Hot mouldings and sprues, up to 120 °C, are pinched between two identical soft faces on a robot's gripper. Each face must hold without scratching, and be replaceable when worn, without glue.

- Seat: a flat metal face with 17 x 20 mm of room, centred on the pad.
- Four through holes of 3 mm at 7 x 9 mm pitch, 7 mm along the gripping arm. Each has a 0.5 mm countersink at the face, is 3 mm wide down to 1.4 mm, then 5.5 mm wide to the back of the wall at 2.8 mm.
- Nothing may stand out behind the wall.
- Force: up to 85 N at the middle, and a sideways pull of 12 N from the payload.
- 3,000 a year.

Silicone takes 120 °C with plenty in hand and is softer than rigid plastics. It is transfer moulded, so the fastening can be part of the pad: four 3 mm studs with 3.8 mm barbs that button into the seat. Each barb catches 0.4 mm all round behind the 1.4 mm neck and ends 2.7 mm deep, inside the 2.8 mm wall. Its tip narrows to 2.4 mm to find the hole. The moulding sprues serve as tails to pull the barbs through, and are then cut off.

The pad is 15.5 x 19.5 mm and 2.4 mm thick, so 85 N spreads to about 0.28 MPa. Its sides have 3° of draft and its upper edge is rounded. The gripping face carries 12 x 15 round nubs, 0.15 mm high at 1.2 mm pitch, for a non-slip surface. They are low and domed, so they have no sharp edge to mark warm plastic.

The model, in CadQuery:

```python
"""Pad. As it is once fitted, with its four tails cut off."""

import cadquery as cq

EDGE = 0.3  # radius of the upper edge
PAD_L, PAD_W, PAD_T, PAD_R, PAD_DRAFT = 15.5, 19.5, 2.4, 1, 3
GRID_ROWS, GRID_COLUMNS, GRID_PITCH = 12, 15, 1.2
NUB_D, NUB_H = 1.15, 0.15
STUD_PITCH_X, STUD_PITCH_Y = 7, 9
STUD_D = 3
STUD_NECK = 1.4
BARB_D, BARB_TIP_D, BARB_RIM, BARB_H = 3.8, 2.4, 0.3, 1.3

# Two equal arcs, level at the crown and at the foot
nub_r = ((NUB_D / 4) ** 2 + (NUB_H / 2) ** 2) / NUB_H
nub = (
    cq.Workplane("XZ")
    .moveTo(0, NUB_H)
    .radiusArc((NUB_D / 4, NUB_H / 2), nub_r)
    .radiusArc((NUB_D / 2, 0), -nub_r)
    .lineTo(0, 0)
    .close()
    .revolve(360, (0, 0), (0, 1))
)

stud = (
    cq.Workplane("XZ")
    .polyline(
        [
            (0, 0),
            (STUD_D / 2, 0),
            (STUD_D / 2, -STUD_NECK),
            (BARB_D / 2, -STUD_NECK),
            (BARB_D / 2, -STUD_NECK - BARB_RIM),
            (BARB_TIP_D / 2, -STUD_NECK - BARB_H),
            (0, -STUD_NECK - BARB_H),
        ]
    )
    .close()
    .revolve(360, (0, 0), (0, 1))
)

pad = (
    cq.Workplane("XY")
    .placeSketch(cq.Sketch().rect(PAD_L, PAD_W).vertices().fillet(PAD_R))
    .extrude(PAD_T, taper=PAD_DRAFT)
    .faces(">Z")
    .edges()
    .fillet(EDGE)
)

# Grid of non-slip nubs
nubs = (
    cq.Workplane("XY", origin=(0, 0, PAD_T))
    .rarray(GRID_PITCH, GRID_PITCH, GRID_ROWS, GRID_COLUMNS)
    .eachpoint(lambda loc: nub.val().moved(loc))
)

# Four barbed studs button the pad to its seat
studs = (
    cq.Workplane("XY")
    .rarray(STUD_PITCH_X, STUD_PITCH_Y, 2, 2)
    .eachpoint(lambda loc: stud.val().moved(loc))
)

result = pad.union(nubs).union(studs)
```
